An electric actuator has to stand clear of a vacuum valve whose gas may reach 150 °C. This part joins the two. Datum: the centre of the valve body's upper flat; x across the line, y along it.

- Body: M5 threads at (±24, ±10.5) and 6 mm dowels at (±24, 0), standing 7.5 mm proud.
- Line flanges on both sides, at least 35 mm apart, rise 4.5 mm above the flat.
- Actuator: its face is 52 mm up, with ISO 5211 F07 threads, four M8 on Ø70.
- A Ø18 stem turns through the middle. Its Ø21.6 collar ends 0.4 mm above the flat, under a shim ring 25 mm wide and 1 thick; leave 0.1 mm of float.
- Torque: 50 N·m, about 100 if the disc jams.
- Any attitude; surroundings to 50 °C.
- 3,000 a year.

Heat and torque both pass through this part. A slim column, Ø35 with a Ø19 bore, keeps the heat path narrow, and 304 conducts only about a third as well as plain steel. It also needs no paint beside a hot body.

The foot is 62 x 34 mm, so it drops between the line flanges with at least 0.5 mm to spare on each side. Two dowel holes 48 mm apart take the torque: 100 N·m / 48 mm = 2.1 kN each, or 74 MPa in a 6 mm dowel. The screws then only clamp. Holes of 9.5 mm run down through the table, so that a key reaches the foot screws.

The 82 mm square table takes the F07 bolts from below, in 14 mm seats. A recess 1.5 mm deep under the foot holds the shim: 1.5 − 0.4 − 1 = 0.1 mm of float. Two eyes with 9 mm holes flank the column.

Sand casting forms foot, column and table together, with 1° of draft on the slabs. The mating faces, foot sides and holes are machined.

The part in build123d (millimetres):

```python
"""Neck."""

import math
from collections import namedtuple
from build123d import *

Holes = namedtuple("Holes", "at top d depth")  # places on a face, the face's height, diameter, depth
FRONT = Plane.XZ
TOP = Plane.XY
BOTTOM = Plane((0, 0, 0), x_dir=(1, 0, 0), z_dir=(0, 0, -1))
CENTRE = [(0, 0)]
UP = (Align.CENTER, Align.CENTER, Align.MIN)
CUT = Mode.SUBTRACT
DRIVE_DOWEL_D = 6
DOWEL_FIT = 0.02


def polar(radius, angle):
    return radius * math.cos(math.radians(angle)), radius * math.sin(math.radians(angle))


def circle_of(d, count, start=0):
    return [polar(d / 2, start + 360 * k / count) for k in range(count)]


def grid(us, vs):
    return [(u, v) for u in us for v in vs]


BODY_T = 35
FLAT = 108
FOOT_TAPS = Holes(grid((-24, 24), (-10.5, 10.5)), FLAT, 5, 11)
FOOT_DOWELS = Holes(grid((-24, 24), [0]), FLAT, DRIVE_DOWEL_D - DOWEL_FIT, 10)  # they take the actuator's torque
CAP_W = BODY_T - 1
FOOT_L, FOOT_W, FOOT_T, NECK_D, NECK_H, TABLE, TABLE_T = 62, CAP_W, 12, 35, 52, 82, 12
EYE_R, EYE_T, SIDE_STOCK = 7, 5, 1.5
EYE_HOLES = Holes(grid((-23.5, 23.5), [18.5]), EYE_T / 2, 9, EYE_T)
NECK_BORE = Holes(CENTRE, NECK_H, 19, NECK_H)
SHIM_SEAT = Holes(CENTRE, 0, 25.5, 1.5)  # a shim on the stem's collar is picked to leave 0.1 of end float
F07 = circle_of(70, 4, 45)  # ISO 5211 F07
F07_HOLES = Holes(F07, NECK_H, 9, TABLE_T)
F07_SEATS = Holes(F07, TABLE_T + 1 - NECK_H, 14, 9)
FOOT_SEATS = Holes(FOOT_TAPS.at, NECK_H, 9.5, NECK_H - 7.5)  # the key reaches them through the table
FOOT_HOLES, NECK_DOWELS = Holes(FOOT_TAPS.at, 0, 5.5, 8), Holes(FOOT_DOWELS.at, 0, DRIVE_DOWEL_D + DOWEL_FIT, 8)
DRAFT = 1
SLIDE_DRAFT = 2


def rounded(corners):
    """The face within corners (u, v, radius)."""
    with BuildSketch() as shape:
        Polygon(*[c[:2] for c in corners], align=None)
        for u, v, radius in [c for c in corners if c[2]]:
            fillet(shape.vertices().sort_by_distance((u, v))[0], radius)
    return shape.sketch


def oblong(us, vs, radius):
    (u0, u1), (v0, v1) = sorted(us), sorted(vs)
    return rounded([(u0, v0, radius), (u1, v0, radius), (u1, v1, radius), (u0, v1, radius)])


def drafted(shape, side, start, end, angle=SLIDE_DRAFT, edge=0, mode=Mode.ADD):
    """A pad or pocket that narrows from height start to height end, with its far edge rounded."""
    base = Plane(side.offset(start).origin, z_dir=side.z_dir * (end - start))
    along = Axis(base.origin, base.z_dir)
    with BuildPart() as pad:
        extrude(side.offset(start) * shape, abs(end - start), dir=base.z_dir)
        draft(pad.faces().filter_by(along, reverse=True), base, angle)
        if edge:
            fillet(pad.edges().group_by(along)[-1], edge)
    add(pad.part, mode=mode)


def drill(side, *sets):
    for holes in sets:
        with Locations(side.offset(holes.top - holes.depth)), Locations(*holes.at):
            Cylinder(holes.d / 2, holes.depth, align=UP, mode=CUT)


def neck_casting(stock=2):
    under, r = NECK_H - TABLE_T, NECK_D / 2
    with BuildPart() as neck:
        with BuildSketch(Plane.XZ):  # the column flares into foot and table
            add(oblong((-r - 3, r + 3), (FOOT_T - 3, under + 3), 1))
            add(oblong((r, r + 9), (FOOT_T - 0.5, under + 0.5), 3), mode=CUT)
            split(bisect_by=Plane.YZ)
        revolve(axis=Axis.Z)
        Box(TABLE, FOOT_W, NECK_H, align=UP, mode=Mode.INTERSECT)
        x, z = EYE_HOLES.at[1]
        eyes = rounded([(-x - EYE_R, 4, 1), (x + EYE_R, 4, 1), (x + EYE_R, z + 4, EYE_R), (0, z + 21, 1), (-x - EYE_R, z + 4, EYE_R)])
        for way in (-1, 1):
            drafted(eyes, FRONT, 0, way * EYE_T / 2, 3)
            for length, width, heights, extra in ((FOOT_L, FOOT_W, (-stock, FOOT_T), SIDE_STOCK), (TABLE + 1, TABLE, (under, NECK_H + stock), 0)):
                with BuildPart() as slab:
                    drafted(oblong((-length / 2, length / 2), heights, 0), FRONT, 0, way * (width / 2 + extra), DRAFT)
                    fillet(slab.edges().filter_by(Axis.Z).group_by(lambda e: abs(e.center().Y))[-1], 3 + extra)
    return neck.part


with BuildPart() as neck:
    add(neck_casting())
    Box(2 * TABLE, 2 * TABLE, NECK_H, align=UP, mode=Mode.INTERSECT)
    with GridLocations(1, 2 * FOOT_W, 1, 2):  # the foot is milled to width
        Box(TABLE, FOOT_W, FOOT_T, align=UP, mode=CUT)
    drill(TOP, NECK_BORE, F07_HOLES, FOOT_SEATS)
    drill(BOTTOM, F07_SEATS, FOOT_HOLES, NECK_DOWELS, SHIM_SEAT)
    drill(FRONT, EYE_HOLES)

result = neck.part
```
